This closes the underside of a drone's slide-in battery for good and guides it along the aircraft's deck. From the front edge of the joint with the upper shell, on the centre line and with +y toward the tail, the shell measures 19.4 x 74.3 mm with 1.0 mm walls and 1.2 mm corners. Its front wall has an opening about 14 mm wide that runs down to the joint, for a socket whose lower edge is 0.8 mm up. The deck lies 2.4 mm below the joint, is 2 mm thick and ends at y = 69.4; a slot 4.0 mm wide is open there and begins at y = 64.4. Along its centre line the deck also has an opening 10 mm wide and screw heads 1.1 mm high, and more openings begin 8.5 mm to each side. The battery must sit firmly at its tail and refuse to go in backwards. Two soft lithium cells rest on foam above and press down with 57 N in a fall. Plan for 20,000 a year.

With lithium cells on top of it, the lid is moulded in flame-retardant PC-ABS, which also welds well to a shell of the same plastic. It is a 1 mm plate with the shell's outline.

A tongue 0.6 mm high runs round the inside of the shell's wall with 0.1 mm of play and centres the two for welding. On a flat rim an ultrasonic weld would be weak and uneven, so outside the tongue stands a ridge for it to melt, 0.3 mm high and 0.35 mm wide at its foot. It runs under the middle of the shell's wall, all round except at the socket's opening. While the shell still rests on the ridge, the tongue already reaches 0.3 mm into it and centres it. At the front a sill as high as the tongue closes the foot of the socket's opening.

Two skids, 1 mm wide and 1.4 mm high, carry the battery on the deck. They slide with little friction, and their sloping fronts help to start them.

Near the tail a keel 3.8 mm wide drops 1.8 mm into the deck's slot, with 0.1 mm a side, and holds the tail sideways. On a battery turned round, the keel meets the solid deck and blocks it. The keel is hollow with 1 mm walls, so it doesn't leave a thick lump that would sink.

The part in build123d (millimetres):

```python
"""Pack lid. The front edge of its joint with the shell, on the centre line, is at (0, -24.8, 25.4); +y points to the tail and +z up."""

import functools
from build123d import *

DRAFT = 0.7  # degrees, on the keel and its hollow; the low skids, tongue and edges are straight
FRAME_Z, FRAME_T = 21, 2
DECK_Z = FRAME_Z + FRAME_T
FRAME_TAIL_Y = 44.6
KEEL_SLOT, KEEL_SLOT_Y = 4, 39.6  # holds the pack's tail, and keeps out a pack that is the wrong way round
SLOT_PLAY = 0.1
PACK_HALF = 9.7
PACK_FRONT = -24.8
PACK_END = 49.5
PACK_CORNER = 1.2
PACK_WALL, LID_Z, SKID_X, SKID_W, TONGUE_H = 1, 24.4, 6.3, 1, 0.6
SEAM_Z = LID_Z + PACK_WALL
CONTACT_BODY = (13, 5)
WELD_FOOT, WELD_CREST, WELD_H, WELD_SLOPE = 0.35, 0.05, 0.3, 26.57  # the ridge that melts: its widths, its height, and the lean of its flanks in degrees


def at(z, sketch):
    return Pos(0, 0, z) * sketch


def outline(points, radius=0):
    """A polygon; radius rounds all its corners, or each by a list."""
    area = sum(a[0] * b[1] - a[1] * b[0] for a, b in zip(points, points[1:] + points[:1]))
    radii = radius if isinstance(radius, list) else [radius] * len(points)
    with BuildSketch() as shape:
        Polygon(*(points if area > 0 else points[::-1]), align=None)
        for point, r in zip(points, radii):
            if r:
                fillet(shape.vertices().sort_by_distance((*point, 0))[0], r)
    return shape.sketch


def oblong(x0, x1, y0, y1, radius=0, less=0):
    x0, x1, y0, y1 = x0 + less, x1 - less, y0 + less, y1 - less
    return outline([(x0, y0), (x1, y0), (x1, y1), (x0, y1)], radius)


def tapered(sketch, z0, z1, draft=DRAFT):
    """A plan at z0, drawn out to z1 and narrowing on its way."""
    with BuildPart() as block:
        extrude(sketch, amount=abs(z1 - z0), taper=draft)
    return at(z0, block.part if z1 > z0 else block.part.mirror(Plane.XY))


def across_x(points, half):
    """A profile in y and z, drawn out to both sides."""
    with BuildPart() as bar:
        extrude(Plane.YZ * outline(points), amount=half, both=True)
    return bar.part


def keel(inset):
    """What of the lid stands in the deck's slot, or with inset its hollow."""
    half = KEEL_SLOT / 2 - SLOT_PLAY
    plan = oblong(-half, half, KEEL_SLOT_Y + 0.6, PACK_END - 2, 1.3 - inset, inset)
    return tapered(plan, SEAM_Z if inset else LID_Z, FRAME_Z + 0.2 + inset)


def weld_ridge():
    """As moulded, under the middle of the shell's wall; the ultrasonic weld melts it."""
    def plan(inset):
        return oblong(-PACK_HALF, PACK_HALF, PACK_FRONT, PACK_END, PACK_CORNER - inset, inset)

    gap = CONTACT_BODY[0] / 2 + 0.7  # half of it; just wider than the socket's opening
    with BuildPart() as ridge:
        add(tapered(plan((PACK_WALL - WELD_FOOT) / 2), SEAM_Z, SEAM_Z + WELD_H, WELD_SLOPE))
        add(tapered(plan((PACK_WALL + WELD_CREST) / 2), SEAM_Z + WELD_H, SEAM_Z, WELD_SLOPE), mode=Mode.SUBTRACT)
        extrude(at(LID_Z, oblong(-gap, gap, PACK_FRONT, PACK_FRONT + PACK_WALL)), amount=2 * PACK_WALL, mode=Mode.SUBTRACT)
    return ridge.part


@functools.cache
def make_pack_lid():
    with BuildPart() as lid:
        extrude(at(LID_Z, oblong(-PACK_HALF, PACK_HALF, PACK_FRONT, PACK_END, PACK_CORNER)), amount=PACK_WALL)
        extrude(at(SEAM_Z, oblong(-PACK_HALF, PACK_HALF, PACK_FRONT, PACK_END, 0.6, PACK_WALL + 0.1)), amount=TONGUE_H)  # tongue that locates the case
        extrude(at(SEAM_Z, oblong(-PACK_HALF, PACK_HALF, PACK_FRONT, PACK_END, 0.4, 2 * PACK_WALL + 0.05)), amount=TONGUE_H, mode=Mode.SUBTRACT)
        extrude(at(SEAM_Z, oblong(-CONTACT_BODY[0] / 2, CONTACT_BODY[0] / 2, PACK_FRONT, PACK_FRONT + PACK_WALL + 0.2)), amount=TONGUE_H)
        add(weld_ridge())
        skid = across_x([(PACK_FRONT + 1, LID_Z), (PACK_FRONT + 4, DECK_Z), (FRAME_TAIL_Y - 1, DECK_Z), (FRAME_TAIL_Y + 1, LID_Z)], SKID_W / 2)
        with Locations((SKID_X, 0), (-SKID_X, 0)):
            add(skid)
        add(keel(0))
        add(keel(PACK_WALL), mode=Mode.SUBTRACT)
    return lid.part


result = make_pack_lid()
```
